- Takes ink from a tube and spreads it evenly over the 100 mm wide slot of a coating die.
- Datum: lip edge at mid-length, in the parting plane.
- Back half: 115 mm long, 37 mm high, 12 mm thick. M4 screws come through it at ±7.5, ±37.5 and ±53.5 mm, 31 mm up, and at ±53.5 mm, 17 mm up. They reach 7.9 mm past the shim. Its fixed 3 mm dowels stand out 10 mm at ±45.5 mm, 31 mm up.
- Shim between: 0.1 mm thick, open over 100 mm from the lips to 24 mm up.
- Two M5 screws clamp the whole die to its bracket from the front, at ±22.5 mm, 31 mm up.
- Tube fitting: 1/4-28 UNF, flat bottom, from above at mid-length.
- Up to 6 mL/min at 500 mPa·s; pressure up to 2.5 bar.
- Opened and washed with solvent after each use.
- 150 a year.

Even flow needs a manifold that loses far less pressure than the slot. A half-round groove of 3 mm radius lies 21 mm up and leaves 18 mm of slot below it. The slot takes 12 x 0.5 x 10⁻⁷ x 0.018 / (0.1 x 10⁻¹²) Pa = 1.1 bar. Half the flow along 50 mm of groove, taken as a 3.7 mm pipe, loses 128 x 0.5 x 0.05 x 5 x 10⁻⁸ / (π x 0.0037⁴) = 270 Pa, or 0.003 bar.

The half is 12 mm thick, which leaves 2.8 mm beside the port's thread. A 2.5 mm bore leads down from the port and a 3 mm cross bore opens into the groove. Behind the groove, 9 mm of metal bends at 0.25 x 21² / 2 / (9² / 6) = 4 MPa.

The M4 threads are cut here, so no nuts are needed. The dowel holes are 3.02 mm, so the half slides off for washing.

It is milled from 316 for the solvents; parting face and 1 mm lip are ground and lapped.

The part in OpenSCAD (millimetres):

```openscad
// Die feed half.

$fn = 96;

PIN_TIGHT = 0.02;
CLEAR_5 = 5.5;
COAT_W = 100;
DIE_L = 115;
DIE_H = 37;
DIE_HALF_T = 12;
DIE_TAPER_H = 12;
LIP_LAND = 1;
DIE_ROW_Z = 31;
DIE_SCREWS = [for (side = [-1, 1], p = [[7.5, DIE_ROW_Z], [37.5, DIE_ROW_Z], [53.5, DIE_ROW_Z], [53.5, 17]]) [side * p[0], p[1]]];
DIE_MOUNTS_Y = [-22.5, 22.5];
DIE_DOWELS_Y = [-45.5, 45.5];
DIE_DOWEL_D = 3;
MANIFOLD_Z = 21;
MANIFOLD_R = 3;
FEED_D = 2.5;
CROSS_FEED_D = 3;
DIE_PORT_D = 6.35;
DIE_PORT_CORE = 5.5;
DIE_PORT_L = 8;
DIE_THREAD_L = 6.5;
eps = 0.01;

port = [-DIE_HALF_T / 2, 0, DIE_H];

// A hole from the parting face towards -x.
module drill_left(y, z, d, depth) {
    translate([eps, y, z])
        rotate([0, -90, 0])
            cylinder(d = d, h = depth + eps);
}

// A hole from a top face towards -z.
module drill_down(at, d, depth) {
    translate([at[0], at[1], at[2] - depth])
        cylinder(d = d, h = depth + eps);
}

// The body of a half, on one side of its lapped parting face.
module die_half() {
    difference() {
        rotate([90, 0, 0])
            linear_extrude(height = DIE_L, center = true)
                polygon([
                    [0, 0],
                    [-LIP_LAND, 0],
                    [-DIE_HALF_T, DIE_TAPER_H],
                    [-DIE_HALF_T, DIE_H],
                    [0, DIE_H]
                ]);
        for (y = DIE_MOUNTS_Y)
            drill_left(y, DIE_ROW_Z, CLEAR_5, DIE_HALF_T + eps);
        for (y = DIE_DOWELS_Y)
            drill_left(y, DIE_ROW_Z, DIE_DOWEL_D + PIN_TIGHT, DIE_HALF_T + eps);  // the dowels stay in the back half
    }
}

// A round-ended bar along y; the parting face halves it.
module manifold() {
    translate([0, 0, MANIFOLD_Z])
        rotate([90, 0, 0])
            rotate_extrude()
                intersection() {
                    hull()
                        for (side = [-1, 1])
                            translate([0, side * (COAT_W / 2 - MANIFOLD_R)])
                                circle(r = MANIFOLD_R);
                    translate([0, -COAT_W / 2 - 1])
                        square([MANIFOLD_R + 1, COAT_W + 2]);
                }
}

difference() {
    die_half();
    for (p = DIE_SCREWS)
        drill_left(p[0], p[1], 4, DIE_HALF_T + eps);  // M4
    manifold();  // half-round manifold
    drill_down(port, DIE_PORT_D, DIE_THREAD_L);
    drill_down(port, DIE_PORT_CORE, DIE_PORT_L);
    drill_down(port, FEED_D, DIE_H - MANIFOLD_Z);
    drill_left(0, MANIFOLD_Z, CROSS_FEED_D, DIE_HALF_T / 2 + FEED_D);
}
```
